Between a pump's two cheeks, 104 mm apart, this part ties the inlet side together, holds the manifold, carries one side of the lid and stops the lever. The origin is on the rotor's axis midway between the cheeks, x to the right, y up. M4 screws come through both cheeks at (-49, 1) and (-39, 1). The manifold is 66 mm long, fills x = -46 to -34 and y = -5 to 21.5, is put in from above and takes two M4 thumb screws from the left at y = 1, z = ±18. The lid's underside rests at y = 23. The lever, a 10 mm rod in the middle plane, pivots at (-40, 42) and must stop pointing down and left, 31 degrees from plumb; a hand may press it with 100 N, 138 mm from the pivot. Free room is x = -58 to -33.7. Forty a year, wiped often.

Four jobs meet here, and one milled piece of 6061, black anodised, keeps their positions together. I start from a 20 x 30 x 104 mm block.

The lid needs support only at its ends, so two posts reach y = 23. Between them the block is cut down to a beam whose top is at y = 9. Its outer corner, at (-54, 9), lies 5 mm from the lever's axis, so the rod touches it at exactly 31 degrees.

Behind the beam a pocket of 72.4 mm, open above and below, takes the 66 mm manifold. The beam left in front is 8 mm thick and 16 high, with two 4.5 mm holes for the thumb screws.

The lever meets the corner 35.5 mm from its pivot, so 100 N becomes about 390 N. Treated as simply supported over 72 mm, the beam sees about 46 MPa, against 240 MPa yield. Two M4 threads in each end keep the bar from turning.

The part in FreeCAD (millimetres):

```python
"""Inlet bar. The lid sits on its two posts and the shut lever rests on its beam."""

import FreeCAD as App
import Part
from FreeCAD import Vector

UP = Vector(0, 0, 1)
DOWN = Vector(0, 0, -1)
FRONT = Vector(1, 0, 0)
PITCH = {3: 0.5, 4: 0.7, 5: 0.8, 6: 1.0, 8: 1.25}
CLEAR = {3: 3.4, 4: 4.5, 5: 5.5, 6: 6.6, 8: 9}
SHEET = 2
VIAL_PITCH = 18
PUMP_L = 140
REAR_CHEEK_T, FRONT_CHEEK_T = 22, 12
FRONT_CHEEK_Z = PUMP_L - SHEET - FRONT_CHEEK_T
PUMP_SPAN = FRONT_CHEEK_Z - REAR_CHEEK_T
TRACK_W = (23, 30)
BAR_V = 34
INLET_BAR_V = -54
LEVER_STOP_W = 9
INLET_BAR_SCREWS = [(-49, 1), (-39, 1)]
MANIFOLD_V = -46
MANIFOLD_L = 66
MANIFOLD_SCREW_W = 1
MANIFOLD_SCREW_Z = (-VIAL_PITCH, VIAL_PITCH)


def at_z(z, points):
    return [(x, y, z) for x, y in points]


def block(x0, x1, y0, y1, z0, z1):
    return Part.makeBox(x1 - x0, y1 - y0, z1 - z0, Vector(x0, y0, z0))


def drill(points, way, d, depth):
    return [Part.makeCylinder(d / 2, depth, Vector(*p), way) for p in points]


def tap(points, way, m, depth):
    """A blind thread, with the tapping drill's run-on under it."""
    return drill(points, way, m, depth) + drill(points, way, m - PITCH[m], depth + 2 * PITCH[m])


def bar_ends(screws):
    return (tap(at_z(-PUMP_SPAN / 2, screws), UP, 4, 10.5)
            + tap(at_z(PUMP_SPAN / 2, screws), DOWN, 4, 10.5))


low, top, half = -7, TRACK_W[0], MANIFOLD_L / 2 + 3.2
bar = block(INLET_BAR_V, -BAR_V, low, top, -PUMP_SPAN / 2, PUMP_SPAN / 2)
bar = bar.cut(block(INLET_BAR_V, -BAR_V, LEVER_STOP_W, top, -half, half))

pocket = block(MANIFOLD_V, 0, low, top, -half, half)
corners = [e for e in pocket.Edges
           if abs(e.CenterOfMass.x - MANIFOLD_V) < 1e-6 and abs(abs(e.CenterOfMass.z) - half) < 1e-6]
bar = bar.cut(pocket.makeFillet(3.2, corners))

holes = drill([(INLET_BAR_V, MANIFOLD_SCREW_W, z) for z in MANIFOLD_SCREW_Z], FRONT, CLEAR[4], MANIFOLD_V - INLET_BAR_V)
holes += bar_ends(INLET_BAR_SCREWS)
for hole in holes:
    bar = bar.cut(hole)

result = bar.removeSplitter()
Part.show(result)
```
